A servo for model helicopters carries its type mark on one flat side of its black plastic case.
- The side is 41 mm long with 0.5 mm corner radii, and flat between two seams 20.9 mm apart. The sticker may not cross a seam, as the case is opened for service.
- The case is 20 mm wide and drops into a tray cut-out of 20.5 mm, so there is about 0.25 mm a side for the sticker.
- It rubs past the tray's edge at each fitting and must not lift at its corners.
- Dust, grease from fingers, −10 to 45 °C.
- 20,000 a year, put on by hand.

Thickness comes first: the tray leaves 0.25 mm a side, and a film of 0.1 uses less than half of it. PET film is tough at that thickness and isn't harmed by grease. It is bought with its adhesive on and die cut, which needs only a cheap rule die.

The sticker is a 14.2 mm square. Between seams 20.9 apart that leaves 3.3 mm above and below when centred, enough to place it by hand without touching either. Being square, it fits just as well turned by a quarter, so whoever puts it on must go by the print to get the type mark the right way up. Corners are where a sticker starts to peel when it rubs on the tray, so they are rounded to 3 mm.

The model, in CadQuery:

```python
"""Side sticker."""

import cadquery as cq

STICKER_SIZE = 14.2
STICKER_R = 3
STICKER_T = 0.1

result = (
    cq.Workplane("XY")
    .rect(STICKER_SIZE, STICKER_SIZE)
    .extrude(STICKER_T)
    .edges("|Z")
    .fillet(STICKER_R)
)
```
